Body of an outdoor solar plug, 2,000,000 a year. Distances run back from its front face.
- Socket half: 8.1 bore to 23; 9.7 mouth to 5; two arm slots 4.2 × 2.15, starting 5.35 off axis. The 1.8 high hooks catch at 6.1 and need a 5 long opening, reachable only by a forked tool.
- Pin: 4.0 diameter, tip at 13.5; 45° shoulder from 26, collar 5.6 across to 28.5; ends at 43.5.
- Spring ring: 7.53 over its corners, from 35.7 to 37.9; springs, up to 6.94 over their corners, reach forward to 28.9; teeth behind bite the bore.
- Cable: up to 9.
- Seal flange: 12.0 × 1.9, to be squeezed by a fifth.
- Clamp ring: 13.1 across, on the rear end at 49.5, with twelve keys 2.1 × 0.9, flanks 60°.
- Nut: M15 × 1.5, stops at 38.5; twelve inner teeth at 15.5 diameter, 2.8 deep, to be locked.
- Loads: 80 N on the hooks, 3 N m from the nut.
- Flame class V-0.

The hooks need openings behind a closed front, so the windows run through from face to face and the two mould halves form them without side slides. A core from each end forms the bores, most of which widen outward by 0.6°.

PA6 V0 fills the guard walls outside the windows, 0.75 mm thick and about 0.3 at their edges, and is springy enough for the nut's lock: two pawls, 0.7 mm thick and about 4.5 long, overlap the teeth by 0.4 mm. They slant to the teeth, so they bend by about 0.5 mm, a strain of 1.5 × 0.7 × 0.5 / 4.5² = 2.6%.

The hooks bear on ledges 0.4 mm high, 25 MPa at 80 N. A 4.2 mm hole guides the pin and a 45° cone stops its shoulder. The springs get a chamber that widens from 6.9 to 7.04 mm, and the ring a 7.45 mm seat, slightly tight.

The seal's counterbore is 1.5 mm deep, which squeezes the flange by 21%. Pockets in the side rails even out the walls and leave at least 1 mm round the bore.

The part in CadQuery (millimetres):

```python
"""Housing. The axis is x: 0 at the flange's rear face, where the nut stops; the front face is at x = 38.5."""

import cadquery as cq
from math import radians, sqrt, tan

BODY_D = 18.8
DRAFT, LEAN, LEAD, BLEND = 0.6, 0.1, 0.3, 0.4  # draft in degrees, lean of a shoulder, lead-in, root radius
SLOPE = tan(radians(DRAFT))
LENGTH = 38.5
RIM, FLANGE = 0.9, 2.4
RAIL_D, FLAT = 16.9, 4.9
TUBE_D, BAND_D = 11.6, 13.8
BAND_FROM, WAIST_FROM, WAIST_TO = 25.9, 33.9, 36.8
POCKETS = [(2.6, 13.2), (14.5, 25.7)]
POCKET_Z, POCKET_W, POCKET_DEPTH, POCKET_R = 5.15, 2.2, 4, 0.5
WINDOW_FROM, WINDOW_L, WINDOW_IN, WINDOW_OUT, GUARD_W = 27.4, 5, 4.95, 7.7, 5.4
WINDOW_TO = WINDOW_FROM + WINDOW_L
TAB_FOOT, TAB_TOP, TAB_R = (3.6, 3.2), (2.6, 2.3), 0.7
NECK_D, NECK_L = 12.9, 2.8
PAWL_Z, PAWL_T, PAWL_W, PAWL_ANGLE = 6.8, 0.7, 2.2, 34  # its back, section, and how far round the neck its tip lies
PAWL_GAP, PAWL_ROOM, PAWL_ROOT, ROOT_TAPER = 0.5, 1, 2, 15  # free beside and under it; its root
RAIL_PADS = [(13.85, 6.1, 1.3), (35.35, 5.5, 2.6)]  # x, z, diameter
PAD_H, PAD_TAPER, NECK_PAD_D, BAR_L, BAR_W = 0.2, 40, 1.8, 3.5, 0.8
THREAD_D, PITCH, REAR = 15, 1.5, -11  # M15 x 1.5
THREAD_TO = -NECK_L - (THREAD_D - NECK_D) / 2
SLEEVE_D = 12
MOUTH_D, MOUTH_DEPTH = 9.7, 5
BORE_D, BORE_DEPTH, NOSE_SEAT, BORE_WALL = 8.1, 23, 3, 1.1
PIN_D, PIN_DEPTH = 4, 13.5
PASSAGE_IN, PASSAGE_OUT, PASSAGE_MOUTH, PASSAGE_W = 5.35, 7.35, 7.5, 4.2  # for a hook 1.8 high
PIN_TIP = LENGTH - PIN_DEPTH
PIN_L = 30
COLLAR_FROM = 12.5
COLLAR_TO = 15
RING_AF = 6.7
RING_SIDE = 2
RING_L = 2.2
RING_GRIP = 0.08
SPRING_L = 6.5
TAB_ROOT = 0.2
RING_CORNER_R = (RING_AF - RING_SIDE) / 2
RING_R = RING_SIDE / sqrt(2) + RING_CORNER_R
GUIDE_D, COLLAR_SEAT_D, SPRING_ROOM_D, END_PLAY = 4.2, 5.8, 6.9, 0.5
CABLE_D, JACKET_ROOM, FUNNEL = 9.2, 0.6, 30  # the cable's way through nut, seal and housing; the funnel's half angle
SEAT_D, SEAT_L = 11.8, 1.5
KEY_W, KEY_H, KEY_FLANK = 2.1, 0.9, 60  # a crown of teeth between housing and claw
FLOOR = LENGTH - BORE_DEPTH
STEP = PIN_TIP - COLLAR_FROM
RING_FRONT = PIN_TIP - COLLAR_TO - END_PLAY - SPRING_L - TAB_ROOT
CLAW_D = 13.1
FINGERS = 12
SEAL_D = 11
AXIS = (0, 0, 0), (1, 0, 0)


def half_section(*corners):
    """The face between the axis and a line of (x, radius) corners, to be revolved; a third number rounds its corner."""
    start, end = (corners[0][0], 0), (corners[-1][0], 0)
    section = cq.Sketch().polygon([start, *[corner[:2] for corner in corners], end, start])
    for x, r, radius in (corner for corner in corners if len(corner) == 3):
        section = section.reset().vertices(cq.selectors.NearestToPointSelector((x, r, 0))).fillet(radius)
    return cq.Workplane("XY").placeSketch(section.reset())


def rounded(length, width, radius, place=(0, 0, 0)):
    """A rectangle with round corners, centred on its place."""
    return cq.Sketch().rect(length, width).vertices().fillet(radius).reset().moved(cq.Location(cq.Vector(*place)))


def drafted(d, start, end):
    """The two corners of a bore that widens from d at its start."""
    return (start, d / 2), (end, d / 2 + abs(end - start) * SLOPE)


def front_room():
    """The passages for the partner's latch arms, whose outer sides ramp the hooks in, and the bore for its nose and O-ring."""
    land = LENGTH - MOUTH_DEPTH
    passage = [
        rounded(PASSAGE_W - 2 * lean, outer - PASSAGE_IN - 2 * lean, BLEND, (0, (PASSAGE_IN + outer) / 2, x))
        for x, outer, lean in ((LENGTH, PASSAGE_MOUTH, 0), (WINDOW_TO - LEAD, PASSAGE_OUT, (MOUTH_DEPTH + 1) * SLOPE))
    ]
    bore = half_section((FLOOR, BORE_D / 2), *drafted(BORE_D, FLOOR + NOSE_SEAT, land - LEAD), (land, BORE_D / 2 + BLEND),
                        *drafted(MOUTH_D, land, LENGTH - 2 * LEAD), (LENGTH, (MOUTH_D + BLEND) / 2)).revolve(360, *AXIS)
    return cq.Workplane("YZ").placeSketch(*passage).loft(ruled=True).mirror("XY", union=True).union(bore)


def keys():
    """The crown of teeth by which the housing centres the claw and keeps it from turning."""
    tip_w = KEY_W - 2 * KEY_H / tan(radians(KEY_FLANK))
    tooth = (
        cq.Workplane("XY", origin=(0, 0, SEAL_D / 2))
        .polyline([(0, -KEY_W / 2), (KEY_H, -tip_w / 2), (KEY_H, tip_w / 2), (0, KEY_W / 2)])
        .close()
        .extrude((THREAD_D - SEAL_D) / 2 + LEAN)
    )
    crown = tooth
    for k in range(1, FINGERS):
        crown = crown.union(tooth.rotate(*AXIS, 360 * k / FINGERS))
    return crown


def rear_room():
    """The pin's guide and stop, room for the ring's springs, ring seat, funnel, cable chamber, the seal's seat and the claw's keys."""
    ring_d, seat_r, shoulder = 2 * RING_R - RING_GRIP, SEAT_D / 2, REAR + SEAT_L
    collar_rear, chamber = PIN_TIP - COLLAR_TO, PIN_TIP - PIN_L + JACKET_ROOM
    funnel = chamber + (CABLE_D - ring_d) / 2 / tan(radians(FUNNEL))
    room = half_section((FLOOR, GUIDE_D / 2), (STEP - (GUIDE_D - PIN_D) / 2, GUIDE_D / 2),
                        *drafted(COLLAR_SEAT_D, STEP - (COLLAR_SEAT_D - PIN_D) / 2, collar_rear + LEAD),
                        *drafted(SPRING_ROOM_D, collar_rear - LEAD, RING_FRONT),
                        (RING_FRONT, ring_d / 2), *drafted(ring_d, RING_FRONT - RING_L, funnel),
                        *drafted(CABLE_D, chamber, shoulder + LEAN), (shoulder, CABLE_D / 2 + 2 * LEAN),
                        (shoulder, seat_r, LEAN), (REAR, seat_r)).revolve(360, *AXIS)
    return room.union(keys().translate((REAR, 0, 0)))


def pawl():
    """A springy blade that trails from the neck in the way the nut tightens; its tip is cut square to the nut's teeth."""
    middle = -PAWL_GAP - PAWL_W / 2
    blade = cq.Workplane("XZ")
    # Blade, gusset and root
    for thickness, length, taper in ((PAWL_T, PAWL_Z, DRAFT), (PAWL_T + LEAD, LEAD, 45), (PAWL_T + PAWL_ROOM, -PAWL_ROOT, ROOT_TAPER)):
        blade = blade.union(
            cq.Workplane("XZ")
            .center(middle, PAWL_Z - thickness / 2)
            .rect(PAWL_W, thickness)
            .extrude(length, taper=taper)
        )
    beyond_tip = cq.Workplane("XZ").rect(THREAD_D, 2 * THREAD_D).extrude(THREAD_D).rotate(*AXIS, PAWL_ANGLE)
    return blade.cut(beyond_tip)


def raised_details():
    """The polarity bar, the tab at the flange and the ejector pads on the rails."""
    bar_from, sleeve_r = (WAIST_FROM + WAIST_TO - BAR_W) / 2, SLEEVE_D / 2
    details = (
        half_section((bar_from, sleeve_r - LEAN), (bar_from + PAD_H, sleeve_r + PAD_H),
                     (bar_from + BAR_W - PAD_H, sleeve_r + PAD_H), (bar_from + BAR_W, sleeve_r - LEAN))
        .revolve(360, *AXIS)
        .intersect(cq.Workplane("XY").box(2 * LENGTH, BODY_D, BAR_L).translate((0, -BODY_D / 2, 0)))
    )
    tab = [
        rounded(FLANGE - RIM + length, width, TAB_R, (RIM + (FLANGE - RIM + length) / 2, 0, height))
        for height, (length, width) in ((TUBE_D / 2 - LEAD, TAB_FOOT), (BAND_D / 2, TAB_TOP))
    ]
    details = details.union(cq.Workplane("XZ").placeSketch(*tab).loft())
    for x, z, d in RAIL_PADS:
        details = details.union(
            cq.Workplane("XZ", origin=(0, -FLAT, 0))
            .pushPoints([(x, z), (x, -z)])
            .circle(d / 2)
            .extrude(PAD_H, taper=PAD_TAPER)
        )
    return details


def pockets():
    """Four pockets in the rails; they leave a wall round the bore."""
    wall_r = BORE_D / 2 + BORE_WALL
    cut = cq.Workplane("XZ")
    for start, end in POCKETS:
        cut = cut.union(
            cq.Workplane("XZ", origin=(0, -FLAT, 0))
            .pushPoints([((start + end) / 2, POCKET_Z), ((start + end) / 2, -POCKET_Z)])
            .placeSketch(rounded(end - start, POCKET_W, POCKET_R))
            .extrude(-POCKET_DEPTH, taper=1)
            .faces(">Y")
            .edges()
            .fillet(BLEND)
        )
    return cut.cut(cq.Workplane("YZ").circle(wall_r).extrude(LENGTH))


def windows():
    """Half of the latch windows: they leave the sleeve and two guard walls."""
    middle, sleeve_r = WINDOW_FROM + WINDOW_L / 2, SLEEVE_D / 2
    sleeve = (
        half_section((0, sleeve_r), (WINDOW_TO - BLEND, sleeve_r, BLEND), (WINDOW_TO, sleeve_r + BLEND))
        .revolve(360, *AXIS)
        .intersect(cq.Workplane("XZ").rect(2 * LENGTH, 2 * WINDOW_IN).extrude(BAND_D, taper=DRAFT))
    )
    guard_z = (BODY_D + WINDOW_OUT) / 2
    guards = (
        cq.Workplane("XZ")
        .pushPoints([(0, guard_z), (0, -guard_z)])
        .rect(2 * LENGTH, BODY_D - WINDOW_OUT)
        .extrude(GUARD_W / 2, taper=DRAFT)
    )
    return (
        cq.Workplane("XZ", origin=(middle, -BAND_D / 2, 0))
        .rect(WINDOW_L, BODY_D)
        .extrude(-BAND_D / 2, taper=DRAFT)
        .cut(sleeve)
        .cut(guards)
    )


band_r, sleeve_r, rail_r, tube_r, neck_r = BAND_D / 2, SLEEVE_D / 2, RAIL_D / 2, TUBE_D / 2, NECK_D / 2

# Thread and neck, cut back under the two pawls
housing = half_section((REAR, CLAW_D / 2 + LEAN), (REAR + 0.4 * PITCH, THREAD_D / 2), (THREAD_TO, THREAD_D / 2), (-NECK_L, neck_r, BLEND),
                       (-LEAD, neck_r), (LEAD, neck_r + 2 * LEAD)).revolve(360, *AXIS)
wide = NECK_D + THREAD_D * SLOPE
pawl_room = (
    cq.Workplane("XZ", origin=(neck_r - PAWL_W - 2 * PAWL_GAP, 0, neck_r + PAWL_Z - PAWL_T - PAWL_ROOM))
    .rect(NECK_D, NECK_D)
    .workplane(offset=THREAD_D / 2)
    .rect(wide, wide)
    .loft(ruled=True)
)
for turn in (0, 180):
    housing = housing.cut(pawl_room.rotate(*AXIS, turn)).union(pawl().rotate(*AXIS, turn))

# Rails: a round bar between two flats
rails = (
    half_section((FLANGE, rail_r), (LENGTH, rail_r, LEAD))
    .revolve(360, *AXIS)
    .intersect(cq.Workplane("XY").box(2 * LENGTH, 2 * FLAT, BODY_D))
)
housing = housing.union(rails)

# Flange, tube and bands
tube = half_section((-LEAN / 2, CABLE_D / 2), (LEAN, BODY_D / 2), (RIM, BODY_D / 2), (FLANGE, rail_r), (FLANGE + LEAN, tube_r, LEAD),
                    (BAND_FROM - LEAN, tube_r, BLEND), (BAND_FROM + LEAN, band_r), (WAIST_FROM, band_r), (WAIST_FROM + LEAN, sleeve_r),
                    (WAIST_TO - LEAN, sleeve_r, LEAD), (WAIST_TO + LEAN, band_r), (LENGTH, band_r, LEAD)).revolve(360, *AXIS)
housing = housing.union(tube).union(raised_details().mirror("XZ", union=True))

# a sunk ejector pad
neck_pad = (
    cq.Workplane("XZ", origin=(-NECK_L / 2, -neck_r, 0))
    .circle(NECK_PAD_D / 2)
    .extrude(-PAD_H, taper=PAD_TAPER)
)
housing = housing.cut(neck_pad.union(pockets()).union(windows()).mirror("XZ", union=True))
housing = housing.cut(front_room()).cut(rear_room())

result = housing
```
